Measuring spring for a 50 kg hanging balance, 50,000 a year.

- It stretches 94 mm under 490 N, in proportion from the first kilogram. A stop ends the travel at 96.5 mm.
- About 5,000 loadings in its life, in damp air.
- It works in a 25 mm bore and must not rub.
- At rest it has 60.7 mm of length between the two parts that it joins.
- Those parts are flat strips, 2 and 2.5 mm thick, each ending in a T that reaches into the spring. Seen from the axis, the T's neck runs from 4.8 mm on one side to 3.6 mm on the other, and its arms end at 8.1 and 6.9 mm. On the longer side, the notch behind the arm is 3.4 mm high.
- The pull must stay on the axis, and the spring must not unscrew from either T.

The bore allows a coil of 23 mm outside with 1 mm of room all round. With 3 mm wire and 17.5 turns, plus ends that bring it to about 19.1, the rate is 79,300 × 3⁴ / (8 × 20³ × 19.1) = 5.25 N/mm, and the coiler is trimmed to the 5.2 that the stretch asks for. A pitch of 3.05 mm keeps the turns just apart, so there is no initial tension.

The stress is 925 MPa at 490 N and 950 at the stop. Oil-tempered silicon-chrome-vanadium wire of 2110 MPa is allowed 950, so there is no margin, and the spring must be prestretched.

An upright loop would bend the wire at about 1850 MPa. Each end instead cones in, on radii of 9.8, 8.2 and 6.2 mm, to a flat turn that lies across both arms of the T. The tail then dips into the coil and snaps behind one arm, which stops unscrewing.

Spring former, stress relief, then phosphate and oil against the damp.

The model, in FreeCAD:

```python
"""Spring. Along z from the lower end turn."""

import FreeCAD as App
import Part
from FreeCAD import Vector

scale_l = 94
wire_d, coil_r, coil_turns, coil_pitch = 3, 10, 17.5, 3.05  # the turns stand just apart, so there is no initial tension
lead_r, cone_r, turn_r = 9.8, 8.2, 6.2  # each end cones in by three half turns, bent tighter only as the load's lever shortens
cone_climb = 30  # degrees of the second that keep the pitch; from there on the end turn lies flat
tail_angle, tail_roll = 42, 60  # its tail dips into the coil and snaps behind an arm of the T, so that it cannot unscrew
phosphate = 0.007  # the wire is drawn with its coat
root_seat = coil_r - 2 * (lead_r - cone_r)  # the two arms pull on the end turn this far from the axis
tail_seat = 2 * turn_r - root_seat
cone_h = (180 + cone_climb) / 360 * coil_pitch
case_t = 0.8
case_bottom = -82
stop_h = 2.1
notch_h = 3.4
overtravel = 2.5
stroke = scale_l + overtravel
stop_z = case_bottom + case_t + stroke
lower_turn = stop_z + stop_h + notch_h - wire_d / 2
upper_turn = lower_turn + coil_turns * coil_pitch + 2 * cone_h

O, X, Z = Vector(0, 0, 0), Vector(1, 0, 0), Vector(0, 0, 1)
fuzzy = 0.001


def wire_section(radius):
    return Part.Wire(Part.makeCircle(wire_d / 2 + phosphate, Vector(radius, 0, 0), Vector(0, 1, 0)))


def helix_wire(radius, turns):
    """Right-handed about z, from the -y side."""
    path = Part.Wire(Part.makeHelix(coil_pitch, turns * coil_pitch, radius))
    return path.makePipeShell([wire_section(radius)], True, True).rotated(O, Z, -90)


def flat_bend(radius, angle):
    """Anticlockwise about z, from the -y side."""
    return Part.Face(wire_section(radius)).revolve(O, Z, angle).rotated(O, Z, -90)


tail = (
    flat_bend(turn_r, tail_angle)
    .rotated(O, Z, -tail_angle)
    .translated(Vector(0, turn_r, 0))
    .rotated(O, X, tail_roll)
    .translated(Vector(0, -tail_seat, 0))
)
end = tail.multiFuse(
    [
        flat_bend(turn_r, 180).translated(Vector(0, turn_r - tail_seat, 0)),
        flat_bend(cone_r, 180 - cone_climb).rotated(O, Z, 180).translated(Vector(0, root_seat - cone_r, 0)),
        helix_wire(cone_r, cone_climb / 360).rotated(O, Z, -cone_climb).translated(Vector(0, root_seat - cone_r, 0)),
        helix_wire(lead_r, 0.5).translated(Vector(0, coil_r - lead_r, cone_h - coil_pitch / 2)),
    ],
    fuzzy,
)

quarter = helix_wire(coil_r, 0.25)
spring = []
for k in range(round(4 * coil_turns)):
    spring.append(quarter.rotated(O, Z, 180 + 90 * k).translated(Vector(0, 0, cone_h + k * coil_pitch / 4)))
spring.append(end.rotated(O, X, 180).translated(Vector(0, 0, upper_turn - lower_turn)))

result = end.multiFuse(spring, fuzzy)
Part.show(result)
```
